- Closes one end of a small tubular spring unit and links it to a bent steel stirrup.
- Datum: the sleeve's end face; inward is positive.
- Sleeve: 14 mm outside, M12 × 0.75 thread inside, 8 mm deep.
- Stirrup: 2 mm thick with a 5.5 mm hole, held by a thin M5 nut.
- Inside, a cap screw's head, 8.5 mm across and 5 mm high, ends 5.5 mm from the datum. Behind it is a 10 mm washer. As the unit shortens, both must be free to come 4 mm closer.
- Pull: 200 N at work, about 305 N when a fitter stretches the unit.
- Over food, hosed daily.
- Yearly need: 720.

The screw head needs room exactly where the thread has to be, so the plug is a hollow cup. Its 9 mm bore takes the 8.5 mm head, while the M12 × 0.75 thread runs round the outside. The cup is 6 mm deep, so the washer can travel 4.5 mm before it meets the rim.

A 2 mm flange, as wide as the sleeve, stops on the end face. Two flats 13 mm apart take a spanner. From the flange an M5 stud stands out 6 mm, enough for the stirrup and its thin nut. A 3.8 mm relief at its root lets the stirrup lie flat. That is the weakest section, at 305 / 11.3 = 27 MPa.

It is turned from 304 in two holds: first the cup, then the stud in soft jaws. One piece leaves no joint between cup and stud to work loose over food. The M12 × 0.75 thread and the stirrup's nut still could, so both go in with thread locker.

The model, in CadQuery:

```python
"""Sleeve plug. Its M5 stud takes the stirrup, and its hollow the draw screw's head as the unit shortens."""

import cadquery as cq

LEAD = 0.5  # lead-in chamfer
SLEEVE_D = 14
PLUG_FLANGE = 2
PLUG_FLATS = 13
PLUG_THREAD = 12

PLUG_L, PLUG_BORE, PLUG_STUD, RELIEF, STUD_RELIEF_D = 6, 9, 6, 1.5, 3.8

r, thread, neck, tip = SLEEVE_D / 2, PLUG_THREAD / 2, -PLUG_FLANGE - RELIEF, -PLUG_FLANGE - PLUG_STUD
stud = [
    (0, tip),
    (5 / 2 - LEAD, tip),
    (5 / 2, tip + LEAD),
    (5 / 2, neck),
    (STUD_RELIEF_D / 2, neck),
    (STUD_RELIEF_D / 2, -PLUG_FLANGE),
]
cup = [
    (r, -PLUG_FLANGE),
    (r, 0),
    (thread - 0.6, 0),
    (thread - 0.6, RELIEF),
    (thread, RELIEF),
    (thread, PLUG_L - LEAD),
    (thread - LEAD, PLUG_L),
    (PLUG_BORE / 2, PLUG_L),
    (PLUG_BORE / 2, 0),
    (0, 0),
]
plug = cq.Workplane("XZ").polyline(stud + cup).close().revolve(360, (0, 0), (0, 1))
flats = (
    cq.Workplane("XY")
    .pushPoints([(PLUG_FLATS / 2 + 1, 0), (-PLUG_FLATS / 2 - 1, 0)])
    .rect(2, SLEEVE_D)
    .extrude(-PLUG_FLANGE)
)

result = plug.cut(flats)
```
